The feed tube of a pond boat is closed at its front by this cap, which also carries the auger's front bearing. Zero is the face of the tube's flange, on the auger's axis.

The tube's bore is 61 mm. The flange is 90 mm across, with seven M4 threads on a 75 mm circle, every 45 degrees but not at the bottom, where the spreader's roof passes 34.7 mm under the axis. The outlet opens 12 mm inside the face.

The bearing, 12 x 28 x 8 mm, stands from 4.5 mm outside the face to 3.5 mm inside, and must be free to slide 1.5 mm each way. A plate on four M3 screws, on a 36 mm circle, stops it outward. A jam loads it with 110 N sideways and, in reverse, up to 1,020 N outward. The cap comes off for cleaning, in damp and feed dust. 50 a year.

Bearing seat and tube must share one axis, so I turn the cap from 6061-T6 in two chuckings. A spigot of 60.4 mm enters the 61 mm bore and guides the cap in, 0.3 mm clear all round, loose enough to pull off by hand after a season of feed dust. The M4 screws have 0.25 mm round them in their 4.5 mm holes and stop the cap before the spigot touches, so the seat can lie 0.25 mm off the tube's axis. Over the 450 mm to the auger's rear bearing that is a tilt of 0.03 degrees, which a ball bearing takes.

The bearing's travel sets the depths. Its seat is 28 mm across and 11 mm deep: 8 for the ring and 1.5 at each end. That puts the cap's outer face 6 mm in front of the flange, and a 3 mm floor behind the bearing ends the spigot 8 mm inside, short of the outlet. The floor has a 22 mm hole for the shaft.

A flat 33 mm below the axis clears the spreader's roof by 1.7 mm, which is why that side has no screw. The reverse load is 255 N on each M3 screw. The holes are drilled in a jig. The cap is powder coated, with the seat masked to keep its fit and the four M3 threads plugged.

CAD program (FreeCAD, mm):

```python
"""End cap. z = 0 is its outer face, 6 mm in front of the flange's face; z points out of the tube and y up."""

from math import cos, radians, sin
import FreeCAD as App
import Part
from FreeCAD import Vector

STOUT = 3
CLEAR = {3: 3.4, 4: 4.5, 5: 5.5, 6: 6.6, 8: 9}
TUBE_D = 65
TUBE_WALL = 2
CAP_D = 90
CAP_FLAT = 33
CAP_T = 6
CAP_PCD = 75
RETAINER_PCD = 36
CAP_ANGLES = range(-45, 226, 45)
BEARING_D = 28
BEARING_W = 8
END_FLOAT = 1.5  # feeding presses the auger on its rear bearing; in reverse the front one slides so far, up to its retainer


def polar(r, angle):
    return r * cos(radians(angle)), r * sin(radians(angle))


def holes(places, d, depth):
    return [Part.makeCylinder(d / 2, depth, Vector(x, y, -depth)) for x, y in places]


def block(x, y, z):
    """A box between two values on each axis."""
    return Part.makeBox(x[1] - x[0], y[1] - y[0], z[1] - z[0], Vector(x[0], y[0], z[0]))


def turned(points):
    """Revolves a (radius, z) outline about z."""
    outline = Part.makePolygon([Vector(r, 0, z) for r, z in points + points[:1]])
    return Part.Face(outline).revolve(Vector(0, 0, 0), Vector(0, 0, 1), 360)


cap_holes = [polar(CAP_PCD / 2, a) for a in CAP_ANGLES]
retainer_holes = [polar(RETAINER_PCD / 2, 90 * k) for k in range(4)]


def cap_flat():
    return block((-CAP_D, CAP_D), (-CAP_D, -CAP_FLAT), (-CAP_D, CAP_D))


CAP_SPIGOT, CAP_SEAT = TUBE_D / 2 - TUBE_WALL - 0.3, BEARING_W + 2 * END_FLOAT
CAP_L = CAP_SEAT + STOUT
CAP_PROFILE = [(CAP_SPIGOT - 0.6, -CAP_L), (CAP_SPIGOT, 0.6 - CAP_L), (CAP_SPIGOT, -CAP_T), (CAP_D / 2, -CAP_T), (CAP_D / 2, -0.5), (CAP_D / 2 - 0.5, 0)]
CAP_BORE = [(BEARING_D / 2 + 0.5, 0), (BEARING_D / 2, -0.5), (BEARING_D / 2, -CAP_SEAT), (11, -CAP_SEAT), (11, -CAP_L)]

part = turned(CAP_PROFILE + CAP_BORE)
part = part.cut(cap_flat())
part = part.cut(holes(cap_holes, CLEAR[4], 2 * CAP_T))
part = part.cut(holes(retainer_holes, 3, 3 * CAP_T))

result = part.removeSplitter()
Part.show(result)
```
